A sprung wheel carriage under a small indoor robot must stop softly after rising 14 mm. Above it is a 4 mm steel deck with a 6.6 mm hole on the carriage's vertical centre line; at rest, the deck's underside is 59.8 mm above the carriage's flat aluminium top. Two 6 mm screw holes open in that top, 8 mm to either side of the centre line. Springs with 20 mm washers stand 32 mm to either side, the other way, so 44 mm is free between them. In the worst case half of a 45 kg robot lands on the carriage with three times its weight, 660 N. The place is dry but dusty, and nobody greases it. We need 200 a year.

The stop has to fill 59.8 − 14 = 45.8 mm, so I hang a plain pillar of that length under the deck. Acetal rod suits it: it lands quietly on aluminium, doesn't mark it, and can be tapped directly.

I take 16 mm rod. It lands partly over the two screw holes, which leaves about 150 mm² in contact, so 660 N presses with 4.4 MPa, far below what acetal bears. It also stays well inside the 44 mm between the washers.

The work is turning to length, a 0.5 mm chamfer at both ends and an M6 thread in the top, 15 mm deep. An M6 × 16 screw through the 4 mm deck engages 12 mm, two diameters, which is ample in plastic for a piece that is only ever pushed upward. The lower end stays solid, so the landing face is whole.

The model, in OpenSCAD:

```openscad
// Bump stop.

$fn = 96;

PLATE_TOP = 34;
BUSH_L = 55;
BUSH_SPAN = 44;
BUSH_GROOVE = [18, 1.3];
CARRIER = [34, 92, BUSH_SPAN - 2 * BUSH_GROOVE[1]];
DROOP = 10;  // wheel travel; a sill of 13 takes 6.5 of the droop, the foot of a 1:12 ramp 7
BUMP = 14;
DECK_Z = 152;
POST_D = 16;
PILLAR_THREAD = 15;
BUSH_Z = PLATE_TOP + DROOP;
CARRIER_Z = BUSH_Z + (BUSH_L - CARRIER[2]) / 2;

BUMP_STOP_L = DECK_Z - CARRIER_Z - CARRIER[2] - BUMP;
d = POST_D;
length = BUMP_STOP_L;
edge = 0.5;
eps = 0.01;

module chamfered_post() {
    rotate_extrude()
        polygon([
            [0, 0],
            [d / 2 - edge, 0],
            [d / 2, edge],
            [d / 2, length - edge],
            [d / 2 - edge, length],
            [0, length]
        ]);
}

module hole(diameter, depth) {
    translate([0, 0, length - depth])
        cylinder(d = diameter, h = depth + eps);
}

difference() {
    chamfered_post();
    hole(6, PILLAR_THREAD);
    hole(5, PILLAR_THREAD + 3);
}
```
